In the tail of a drone, this part carries the motor inside a plastic ring and comes out with it for service. Positions are from the shaft's axis.
- The ring's mouth is 54.2 mm across. It has four M3 threads 23 mm from the axis, at 45 degrees to the horizontal, in bosses 8 mm across.
- The motor is 35 mm across and has M3 threads at 9.5 mm left and right, and 12.5 mm above and below.
- Its base has four 7 mm vents, 13 mm from the axis at 45 degrees. They must stay open.
- The shaft passes through; a collar on it, 7.2 mm across, turns with it and stands 1 mm proud of the motor's base.
- The motor's leads leave at the bottom, beyond its rim.
- Peak torque is 0.6 N m and thrust at most 40 N. The motor runs warm, and air should also pass outside its can.
- One per aircraft, 1,000 a year.

Heat decides the material: the motor's base sits flat on this plate, so aluminium draws warmth out to the open tail where plastic would hold it in. Torque is no problem, since 0.6 / (4 × 0.023) = 6.5 N falls on each outer screw. A flat disc of 2 mm sheet, 54 mm across, is enough.

Laser cutting makes every hole in one pass and needs no tool. The plate is then tumbled and anodised. Four 8 mm holes lie over the motor's 7 mm vents, so a small misfit doesn't cover them. Eight 6 mm holes on a 21 mm radius start just outside the motor's rim and let air past the can. The lowest pair is largely hidden by the lead outlet. A 9 mm bore clears the turning collar by 0.9 mm all round.

The part in FreeCAD (millimetres):

```python
"""Motor plate. It carries the motor, leads its heat out and comes off the tail with it; z points aft"""

import math

import FreeCAD as App
import Part
from FreeCAD import Vector

BOSS_R = 23
PLATE_D = 54
PLATE_T = 2
PLATE_BORE = 9
PLATE_VENT_D, BYPASS_D, BYPASS_R, BYPASS_ANGLE = 8, 6, 21, 14  # over the motor's own vents, and round its can
MOTOR_VENT_R = 13
MOTOR_HOLES = [(9.5, 0), (-9.5, 0), (0, 12.5), (0, -12.5)]  # M3 on the 19 by 25 cross of 35 mm outrunners


def polar(radius, count, start):
    angles = [math.radians(start + i * 360 / count) for i in range(count)]
    return [(radius * math.cos(a), radius * math.sin(a)) for a in angles]


holes = [Part.makeCylinder(PLATE_BORE / 2, PLATE_T)]
for x, y in MOTOR_HOLES + polar(BOSS_R, 4, 45):
    holes.append(Part.makeCylinder(1.7, PLATE_T, Vector(x, y, 0)))
for x, y in polar(MOTOR_VENT_R, 4, 45):
    holes.append(Part.makeCylinder(PLATE_VENT_D / 2, PLATE_T, Vector(x, y, 0)))
for way in (-1, 1):
    for x, y in polar(BYPASS_R, 4, way * BYPASS_ANGLE):
        holes.append(Part.makeCylinder(BYPASS_D / 2, PLATE_T, Vector(x, y, 0)))

plate = Part.makeCylinder(PLATE_D / 2, PLATE_T).cut(holes)

result = plate
Part.show(result)
```
